Closing the bottom of a gripper's air cylinder, this cover holds 8 bar and stops the piston, which lands with up to 11,800 N on a ring 104 to 116 mm across, 10 mm above the gripper's mounting face. The piston's 117 mm skirt reaches from there up to 16.5 mm, and a 4.5 mm air passage enters the bore wall at 16 mm and must stay open. The housing offers a seat 9 mm above the mounting face, a 126.5 mm bore above it, and six M6 threads at 70.5 mm radius, 17.5° to either side of three directions 120° apart; nothing may stand out of the mounting face, the cover must come out for service, and 400 a year are made.

The cover works as a plate that air loads at every opening and the piston at every empty closing, so fatigue decides. It is 7075-T6: spigot and dish are turned from a slice of bar and the ears milled. The anodising is thin, since a hard coat would cost the ears fatigue strength.

The floor is 9.7 mm thick, from 0.3 mm inside the mounting face up to the landing height. A dish 119 mm wide takes the piston's skirt with 1 mm to spare all round. Its rim ends at 14.5 mm, which leaves most of the air passage open. The O-ring groove lies lower, centred at 11.7 mm, clear of that passage.

Six ears carry the screws, 1,970 N each, or 98 MPa in an M6. R6 fillets lead the ears into the flange, and the low screw heads sink into 4 mm counterbores. Two blind M5 threads draw the cover out against its seal.

The part in build123d (millimetres):

```python
"""Base cover. z = 0 at the gripper's mounting face."""

import math
from build123d import *

PITCH = {3: 0.5, 4: 0.7, 5: 0.8, 6: 1, 8: 1.25, 10: 1.5}
TAP_DRILL = {3: 2.5, 4: 3.3, 5: 4.2, 6: 5, 8: 6.8, 10: 8.5}
CLEARANCE = {3: 3.4, 4: 4.8, 6: 6.6, 10: 11}
COUNTERBORE = {3: 6, 6: 12}
DRILL_POINT = 140
CHAMFER = 0.5
JAW_ANGLES = (270, 30, 150)
SPIGOT_D = 126.5
BASE_SINK = 0.3
BASE_FLANGE_D = 129
BASE_SEAT_Z = 9
BASE_TOP_Z = 14.5
BASE_DISH_D, BASE_DISH_Z, BASE_DISH_R, BASE_PLAY = 119, 10, 0.8, 0.1
EAR_X, EAR_R, EAR_OFFSET, EAR_FILLET = 70.5, 8.5, 17.5, 6
EAR_ANGLES = [a + s * EAR_OFFSET for a in JAW_ANGLES for s in (-1, 1)]
BASE_CB_DEPTH = 4
BASE_CB_R = 1
BASE_GROOVE_D = 123.5
BASE_GROOVE_W = 2.7
BASE_GROOVE_Z = 11.7
PULL_X, PULL_THREAD, PULL_THREAD_DEPTH = 55, 5, 4.5  # two blind threads to draw the cover out by


def turned(angle):
    return Rot(0, 0, angle)


def polar(r, angle, across=0):
    a = math.radians(angle)
    return r * math.cos(a) - across * math.sin(a), r * math.sin(a) + across * math.cos(a)


def below(x, y, z=0):
    """A place on a face that looks down."""
    return Location((x, y, z), (180, 0, 0))


def drill_depth(thread, depth):
    """Full depth of the tap drill under a blind thread."""
    return depth + 3 * PITCH[thread] if thread > 6 else depth + 2


def point_height(d, angle=DRILL_POINT):
    return d / 2 / math.tan(math.radians(angle / 2))


def hole(*steps, mouth=0, point=DRILL_POINT):
    """Cutter for a hole down from z = 0: steps of (diameter, depth), a chamfered mouth and the drill's point."""
    outline, top = [(0, 0), (steps[0][0] / 2 + mouth, 0)], mouth
    for d, depth in steps:
        outline += [(d / 2, -top), (d / 2, -depth)]
        top = depth
    outline.append((0, -top - (point_height(steps[-1][0], point) if point else 0)))
    return revolved(list(dict.fromkeys(outline)))


def tapped(thread, depth, point=DRILL_POINT):
    return hole((thread, depth), (TAP_DRILL[thread], drill_depth(thread, depth)), point=point)


def revolved(outline):
    """A solid of revolution about z from (radius, z) corners."""
    return Solid.revolve(Face(Wire.make_polygon([(r, 0, z) for r, z in outline])), 360, Axis.Z)


def cut(cutter, places):
    add([place * cutter for place in places], mode=Mode.SUBTRACT)


def corners(sketch, *points):
    """The corners of a sketch that lie at these points, or at their mirror images in its y axis."""
    return [v for v in sketch.sketch_local.vertices() if any(abs(abs(v.X) - x) + abs(v.Y - y) < 1e-6 for x, y in points)]


def base_outline(gap=0):
    """The base cover's flange with its six ears."""
    with BuildSketch() as outline:
        Circle(BASE_FLANGE_D / 2 + gap)
        for angle in EAR_ANGLES:
            with Locations(turned(angle) * Pos(EAR_X - EAR_R, 0)):
                SlotCenterToCenter(2 * EAR_R, 2 * (EAR_R + gap))
        fillet([v for v in outline.vertices() if abs(math.hypot(v.X, v.Y) - BASE_FLANGE_D / 2 - gap) < 1e-4 and abs(v.Y) > 1e-4], EAR_FILLET - gap)
    return outline.sketch


r, dish = (SPIGOT_D - BASE_PLAY) / 2, BASE_DISH_D / 2
with BuildPart() as cover:
    extrude(Pos(0, 0, BASE_SINK) * base_outline(), BASE_SEAT_Z - BASE_SINK)
    with BuildSketch(Plane.XZ) as section:
        Polygon((0, BASE_SEAT_Z), (r, BASE_SEAT_Z), (r, BASE_TOP_Z), (dish, BASE_TOP_Z), (dish, BASE_DISH_Z), (0, BASE_DISH_Z), align=None)
        chamfer(corners(section, (r, BASE_TOP_Z), (dish, BASE_TOP_Z)), CHAMFER)
        fillet(corners(section, (dish, BASE_DISH_Z)), BASE_DISH_R)
        with Locations((BASE_GROOVE_D / 2, BASE_GROOVE_Z)):
            Rectangle(r, BASE_GROOVE_W, align=(Align.MIN, Align.CENTER), mode=Mode.SUBTRACT)
    revolve(axis=Axis.Z)
    cut(hole((COUNTERBORE[6], BASE_CB_DEPTH), (CLEARANCE[6], BASE_SEAT_Z - BASE_SINK), point=0), [below(*polar(EAR_X, a), BASE_SINK) for a in EAR_ANGLES])
    floors = cover.edges().filter_by(GeomType.CIRCLE).filter_by_position(Axis.Z, BASE_SINK + BASE_CB_DEPTH, BASE_SINK + BASE_CB_DEPTH)
    fillet([e for e in floors if abs(2 * e.radius - COUNTERBORE[6]) < 1e-6], BASE_CB_R)
    cut(tapped(PULL_THREAD, PULL_THREAD_DEPTH), [below(0, s * PULL_X, BASE_SINK) for s in (-1, 1)])

result = cover.part
```
